On each side of the carrier's body there is a service opening to the electrics. It needs a removable lid that keeps out dust and drips; 400 a year for both sides.

Datum: the middle of the opening, on the outer face of the body's wall, with heights from the top of the plastic skirt just below.

- The opening is 205 mm wide and runs from below the skirt's top up to 121 mm, where the wall ends.
- The wall has M5 threads at 115.5 mm to either side of the middle, 82 mm up.
- The skirt's inner edge leaves a gap of 4 mm to the wall, and dirt falls in there.
- From above, the cover hangs down to 95 mm, about 20 mm outside the wall.

Nothing loads it but a hand or a knee. The rest of the body is painted sheet steel, and the lid should match.

A folded sheet is all this takes: 2 mm DC01, laser-cut, bent once and powder coated like the body around it.

The panel is 251 mm wide, so it laps the wall by 23 mm on each side of the opening, enough for the screws and for keeping drips out. It reaches up to 121 mm, level with the wall, and its top edge is sheltered behind the hanging cover.

The foot is bent outward into a lip. The lip lies 1 mm above the skirt and ends 16 mm from the wall, so it bridges the 4 mm gap and covers 12 mm of the skirt. It also stiffens the lower edge, which has no screws. It is 211 mm long, a little more than the opening, and stops 20 mm short of each end of the panel.

Two 5.5 mm holes lie symmetrically at 115.5 mm, below the cover's edge where a key reaches them. The same piece therefore fits both sides.

The part in CadQuery (millimetres):

```python
"""Hatch. About its own middle, with x = 0 on the wall's outer face; its lip covers the gap to the skirt. Heights count from the floor: the skirt's top lies at z = 214."""

import math

import cadquery as cq

CLEAR = {3: 3.4, 4: 4.5, 5: 5.5, 6: 6.6, 8: 9, 10: 11}  # clearance holes, ISO 273 medium
SHEET, BEND_R = 2, 2  # covers: thickness, inside radius
BEND = SHEET + BEND_R
TUB_TOP = 335
HATCH_Y, HATCH_FOOT, HATCH_LIP, HATCH_LIP_END = (-123, 128), 215, 16, 20
HATCH_SCREWS = [(-113, 296), (118, 296)]

half, middle = (HATCH_Y[1] - HATCH_Y[0]) / 2, sum(HATCH_Y) / 2
lip, foot = half - HATCH_LIP_END, HATCH_FOOT + BEND
diagonal = math.sqrt(0.5)

plate = (
    cq.Workplane("YZ")
    .moveTo(0, (foot + TUB_TOP) / 2)
    .rect(2 * half, TUB_TOP - foot)
    .pushPoints([(y - middle, z) for y, z in HATCH_SCREWS])
    .circle(CLEAR[5] / 2)
    .extrude(SHEET)
)

# the bend and the lip, in one profile
bent_lip = (
    cq.Workplane("XZ")
    .moveTo(0, foot)
    .threePointArc((BEND - BEND * diagonal, foot - BEND * diagonal), (BEND, HATCH_FOOT))
    .lineTo(HATCH_LIP, HATCH_FOOT)
    .lineTo(HATCH_LIP, HATCH_FOOT + SHEET)
    .lineTo(BEND, HATCH_FOOT + SHEET)
    .threePointArc((BEND - BEND_R * diagonal, foot - BEND_R * diagonal), (SHEET, foot))
    .close()
    .extrude(lip, both=True)
)

result = plate.union(bent_lip)
```
